- Job: the common upper pivot of two levelling links in a walking toy, one in each leg.
- Datum: the toy's middle plane. All bores lie on one cross axis.
- Gearbox: a plastic boss on each side has a 3.12 mm bore and ends 19.8 mm from the middle.
- Links: each has a 3.15 mm bore and fills the space from 20 to 26 mm. Both must swing freely by 8° each way, about once a second.
- One end is closed by a plastic cap, 6.4 mm across, pressed on by its 2.52 mm bore, 4.5 mm long.
- The piece goes in from one side, through all four bores, after the legs are in place.
- Load: up to 12 N across the axis at each link.
- Dry rooms, a little grease.
- 60,000 a year.

The rod must pass four running bores from one side and still hold both links. So one end gets a head and the other a step for the cap. Steel wire of 3 mm, headed and reduced cold, gives both without cutting, and zinc plating protects it.

The head is 5.4 mm across and 1.2 mm thick, wider than the links' bores. From the head to the shoulder it measures 52.4 mm. The outer faces of the links are 52 mm apart, which leaves 0.2 mm of end play on each side.

Beyond the shoulder the end is 2.6 mm thick and 4.5 mm long. A knurl there stands about 0.1 mm proud, so it measures 2.8 mm and passes the 3.12 mm bores without scoring them. The shoulder also stops the cap, so the press can't clamp the links.

Bending is small: 12 N at 3.2 mm from the boss gives 38 N mm, or 14 MPa in a 3 mm rod.

The part in CadQuery (millimetres):

```python
"""Link rod."""

import cadquery as cq

PLAY = 0.2  # end play on each side
LEAD_IN = 0.3
LEG_X = 23
TAB_T = 3
SEAT_D = 2.6
LINK_ROD_D, CAP_L = 3, 4.5
LINK_ROD_X = LEG_X + TAB_T + PLAY


def shaft_profile(start, steps, lead=0.25):
    """The half section of a shaft that begins at start; each step is a diameter and the place where it ends. Both ends are chamfered."""
    points, begin = [], start
    for d, end in steps:
        points, begin = [*points, (d / 2, begin), (d / 2, end)], end
    (first, _), *between_ends, (last, end) = points
    return [(0, start), (first - lead, start), (first, start + lead), *between_ends, (last, end - lead), (last - lead, end), (0, end)]


def link_rod_profile():
    return shaft_profile(-LINK_ROD_X - 1.2, [(5.4, -LINK_ROD_X), (LINK_ROD_D, LINK_ROD_X), (SEAT_D, LINK_ROD_X + CAP_L)], LEAD_IN)


profile = link_rod_profile()

result = cq.Workplane("XZ").polyline(profile).close().revolve(360, (0, 0, 0), (0, 1, 0))
```
